- A cross member in the welded frame of a light field robot; it links two uprights and hangs, welded, under two long rails.
- Datum: its own middle.
- Uprights: 25 mm square steel tube, inner faces at ±145 along the member.
- Rails: 25 mm square steel tube, lying across on top at ±72.
- Load: the uprights bring the covers and part of the battery, up to 200 N downward at each end in jolts. The rails hold it up.
- The frame is welded and coated in an oven, then works in a damp body.
- Quantity: 20 a year.

Each end hangs out 73 mm from the side of a rail to the middle of the upright. At 200 N that is 14.6 N m. A 25 × 25 × 1.5 mm tube has a section modulus of about 970 mm³, so it sees 15 MPa. Stress would allow less, but the same 25 mm width as the uprights gives flush faces to weld, and 1.5 mm is comfortable for MIG.

The tube is S235, sawn square to 290 mm, the distance between the uprights. No coping is needed, as both ends butt on flat faces and the rails lie on a flat top.

Those welds close the tube. A 5 mm hole in the middle of its underside lets hot air out during welding and in the oven, and later drains any water. It is in the lower wall, between the rails.

The part in CadQuery (millimetres):

```python
"""Tie."""

import cadquery as cq

BODY_L = 560
RECESS_DEPTH = 95
SKIN = 1.5
TUBE = 25
TUBE_WALL = 1.5
TOOL_PLATE_T = 12
RIVNUT_HEAD = 1.5
END_Y = BODY_L / 2 - RECESS_DEPTH - SKIN - TOOL_PLATE_T - RIVNUT_HEAD - TUBE / 2  # from the tie's middle to the middle of an upright
TIE_L = 2 * END_Y - TUBE

VENT_D = 5


def frame_tube(length, wall=TUBE_WALL):
    bore = TUBE - 2 * wall
    outer = cq.Workplane("XY").box(length, TUBE, TUBE).edges("|X").fillet(2 * wall)
    inner = cq.Workplane("XY").box(length, bore, bore).edges("|X").fillet(wall)
    return outer.cut(inner)


def make_tie():
    vent = cq.Workplane("XY", origin=(0, 0, -TUBE / 2)).circle(VENT_D / 2).extrude(TUBE_WALL)
    return frame_tube(TIE_L).cut(vent)


result = make_tie()
```
